- Guides a sensor cable over the top of a lifting mast as the stages extend.
- The cable is 6 mm in diameter and made for drag chains. Its fixed end comes up 55 mm to one side of the pulley's axis.
- The pulley turns on a fixed, bare steel pin of 30 mm diameter, without lubrication.
- Along the pin there are 25.3 mm between a hanger plate and a circlip.
- A keeper pin lies across the top of the groove, its near side 60 mm from the axis.
- The rim moves at about 0.1 m/s, and the load is a few metres of cable.
- Dust and some chain grease are to be expected.
- One for each truck, 200 a year.

Acetal runs dry on steel and is kind to a cable's jacket, so the pulley needs neither a bush nor grease. It is turned from bar, with bore and groove in one chucking so that they run true.

The fixed end asks for a 55 mm radius at the cable's centre. I put the groove's floor at 51 mm, which gives the cable 1 mm of slack there. The groove is 9 mm wide for a 6 mm cable, so a slightly slanting run doesn't climb the wall.

The rim, at 58 mm, stands 7 mm above the floor and stops 2 mm short of the keeper pin. That gap is much less than the cable's thickness, so a slack cable can't jump out.

A width of 24 mm steadies the pulley on its pin and leaves 1.3 mm of end play. The bore is 30.16 mm, with chamfered mouths.

CAD program (CadQuery, mm):

```python
"""Cable pulley."""

import cadquery as cq


def about_u(half):
    """A half outline, closed by its mirror image in the sketch's first axis."""
    return half + [(u, -v) for u, v in reversed(half) if v]


PIN_D = 30
PULLEY_W = 24
CABLE_R = 55
CABLE_D = 6

pitch = CABLE_R
d = CABLE_D

floor, rim, half, bore = pitch - d / 2 - 1, pitch + d / 2, PULLEY_W / 2, PIN_D / 2 + 0.08
pulley = (
    cq.Workplane("XZ")
    .polyline(about_u([
        (floor, d / 2 + 1.5),
        (rim, d / 2 + 1.5),
        (rim, half - 1),
        (rim - 1, half),
        (bore + 0.6, half),
        (bore, half - 0.6),
    ]))
    .close()
    .revolve(360, (0, 0, 0), (0, 1, 0))
)

result = pulley
```
